Each shoulder of a light weeding arm needs a vertical shaft from the servo's hub down through the arm link into a foot bearing. Heights are from the bearing's underside.

- Bearing 608: 8 mm bore, 0 to 7 mm.
- Link: sits on the bearing's inner ring and reaches up to 45.5. Its D-shaped bore is 8.3 mm, with a flat 2.45 mm from the axis. Up to 10 the bore is fully round, and a cone leads from there into the flat. An M3 screw comes through the link square to that flat, at 19.
- Servo hub: from 46 upwards, with a 5 mm square socket 22 mm deep, and an M3 screw through its wall at 51, on the same side as the flat.

The servo stalls at 2.5 N m, in both directions, and that must reach the link. The shaft goes in from below after everything else is in place, and must not drop out. Wet soil and dust get to the lower end. We make two a year.

It has to resist wet soil and be cut to a close fit in the bearing, so I turn it from 303 stainless and mill the flats.

The body is 7.99 mm for the bearing's bore. A head of 12 x 3 mm stops against the inner ring from below and sets the height. From 9 mm up, one flat runs 2.45 mm from the axis, through the link and on to the tip.

The tip is a 4.9 mm square, 13 mm long, so 12.5 mm of it stands in the hub. The 0.05 mm a side lets it slide in from below, and the hub's screw takes up that play. The square is the weakest section for torque: 2,500 N mm / (0.208 × 4.9³) is about 100 MPa, which 303 bears.

A cross hole with M3 thread at 19 mm takes the link's screw. It draws the link's flat onto the shaft's, and keeps the shaft from dropping out.

The model, in FreeCAD:

```python
"""Shoulder shaft. Origin: on the head's face, under the bearing."""

import FreeCAD as App
import Part
from FreeCAD import Vector

HORN_T = 3
SHELF_Z = 141
LOW_SHELF_Z = 77
HUB_L = 22
HUB_SQUARE = 5
HUB_Z = SHELF_Z - HORN_T - HUB_L
SPINDLE_D, SPINDLE_HEAD, SPINDLE_HEAD_T, SPINDLE_TIP, TIP_CORNERS, SLIP = 8, 12, 3, 13, 6.8, 0.02
SQUARE_PLAY = 0.05  # a side; the hub's screw takes it up
SPINDLE_FLAT = HUB_SQUARE / 2 - SQUARE_PLAY
HUB_GAP = 0.5
LINK_SCREW_Z = 89
B608 = (8, 22, 7)


def rod(d, start, end):
    """A round boss or hole between two points."""
    way = Vector(*end) - Vector(*start)
    return Part.makeCylinder(d / 2, way.Length, Vector(*start), way)


def block(xs, ys, zs):
    """A box between two values on each axis."""
    size = [abs(b - a) for a, b in (xs, ys, zs)]
    return Part.makeBox(*size, Vector(min(xs), min(ys), min(zs)))


def spun(points):
    """Revolves an outline of (radius, z) about z."""
    outline = Part.makePolygon([Vector(x, 0, z) for x, z in points + points[:1]])
    return Part.Face(outline).revolve(Vector(0, 0, 0), Vector(0, 0, 1), 360)


SPINDLE_L = HUB_Z - HUB_GAP - LOW_SHELF_Z + B608[2]
SPINDLE_FLAT_FROM, SPINDLE_TAP = B608[2] + 2, LINK_SCREW_Z - LOW_SHELF_Z + B608[2]

r, tip, head, end = (SPINDLE_D - SLIP / 2) / 2, TIP_CORNERS / 2, SPINDLE_HEAD / 2, SPINDLE_L + SPINDLE_TIP
shaft = spun([(0, -SPINDLE_HEAD_T), (head, -SPINDLE_HEAD_T), (head, 0), (r, 0), (r, SPINDLE_L - 0.6), (tip, SPINDLE_L), (tip, end - 1),
              (tip - 1, end), (0, end)])
square = block((-SPINDLE_FLAT, SPINDLE_FLAT), (-SPINDLE_FLAT, SPINDLE_FLAT), (SPINDLE_L, end))  # square for the hub
shaft = shaft.cut(rod(SPINDLE_D, (0, 0, SPINDLE_L), (0, 0, end)).cut(square))
shaft = shaft.cut(block((SPINDLE_FLAT, SPINDLE_D), (-SPINDLE_D, SPINDLE_D), (SPINDLE_FLAT_FROM, end)))
shaft = shaft.cut(rod(3, (-SPINDLE_D, 0, SPINDLE_TAP), (SPINDLE_D, 0, SPINDLE_TAP)))

result = shaft.removeSplitter()
Part.show(result)
```
